We need 600 of these a year, two to a welding carriage. Each one carries a guide roller below a sliding steel carrier, and sets its height.

Datum: the carrier's underside, on the roller's axis, z up. The carrier is 18 mm thick and threaded M12 right through; a thin M12 nut, 6 mm high, fits beneath it. The base plate passes at z 21. The roller turns on two 6000 bearings (10 mm bore, 8 wide each), normally at z -33 to -17. They must be adjustable from 2 mm lower to 4.4 mm higher on the finished carriage, reached only from below. The plate being welded lies at z -43. The roller takes 400 N sideways at z -27.5, and its bearings must not slip off. Heat and spatter are normal.

Height and strength both come from the thread, so the pin is one turned piece of C45, blackened. M12 runs from z -11.5 to 13. Raised by 4.4 mm, its top is still within the carrier.

The worst section is the thread's core at the lock nut's lower face. At the lowest setting the load acts 23.5 mm below it: 400 × 23.5 on a 9.85 mm core is about 100 N/mm², far below the yield of C45.

A 14 mm collar, 2.5 thick, stops the inner rings from above. Below them a groove, 1.3 mm wide and 9.6 across, takes a circlip. The tip ends at z -35.5 and has a 5 mm hexagon socket, 4 deep, so a key from below sets the pin's height, then holds it while a spanner tightens the nut. A 9.6 mm relief ends the thread short of the collar.

CAD program (CadQuery, mm):

```python
"""Roller pin."""

import math
import cadquery as cq

AXLE_BOTTOM = 7
ROLLER_BEARING = (10, 26, 8, 15.1)  # 6000-2RS
ROLLER_LIP = 3
ROLLER_BEARING_Z = AXLE_BOTTOM + ROLLER_LIP
ROLLER_CLIP_Z = ROLLER_BEARING_Z + 2 * ROLLER_BEARING[2]
PIN_THREAD = 12
PIN_TOP = 56
PIN_COLLAR_D = 14
PIN_COLLAR_T = 2.5
PIN_KEY = 5
PIN_KEY_DEPTH = 4
PIN_THREAD_Z = ROLLER_CLIP_Z + PIN_COLLAR_T + 3
DRILL_POINT = 140


def tan(degrees):
    return math.tan(math.radians(degrees))


def blind_hole(d, depth, z):
    """A drill going up from z, with its point beyond the depth."""
    return turned((0, z), (d, z), (d, z + depth), (0, z + depth + d / 2 / tan(DRILL_POINT / 2)))


def turned(*outline):
    """Revolves a half section of (diameter, z) corners about z."""
    return (
        cq.Workplane("XZ")
        .polyline([(d / 2, z) for d, z in outline])
        .close()
        .revolve(360, (0, 0), (0, 1))
    )


def make_roller_pin():
    """z = 0 is the plate being welded, 43 below the carrier's underside; z points up."""
    d, tip, collar, relief = ROLLER_BEARING[0], AXLE_BOTTOM + 0.5, ROLLER_CLIP_Z + PIN_COLLAR_T, PIN_THREAD - 2.4
    pin = turned((0, tip), (d - 0.8, tip), (d, tip + 0.4), (d, ROLLER_BEARING_Z - 1.3), (9.6, ROLLER_BEARING_Z - 1.3), (9.6, ROLLER_BEARING_Z), (d, ROLLER_BEARING_Z),  # DIN 471 groove
                 (d, ROLLER_CLIP_Z), (PIN_COLLAR_D, ROLLER_CLIP_Z), (PIN_COLLAR_D, collar), (relief, collar), (relief, PIN_THREAD_Z),
                 (PIN_THREAD, PIN_THREAD_Z), (PIN_THREAD, PIN_TOP - 1.2), (relief, PIN_TOP), (0, PIN_TOP))
    return (
        pin
        .cut(blind_hole(PIN_KEY, PIN_KEY_DEPTH + 1, tip))
        .cut(hex_socket(PIN_KEY, PIN_KEY_DEPTH, tip))
    )


def hex_socket(across, depth, z):
    corners = across / math.cos(math.radians(30))
    return cq.Workplane("XY", origin=(0, 0, z)).polygon(6, corners).extrude(depth)


result = make_roller_pin()
```
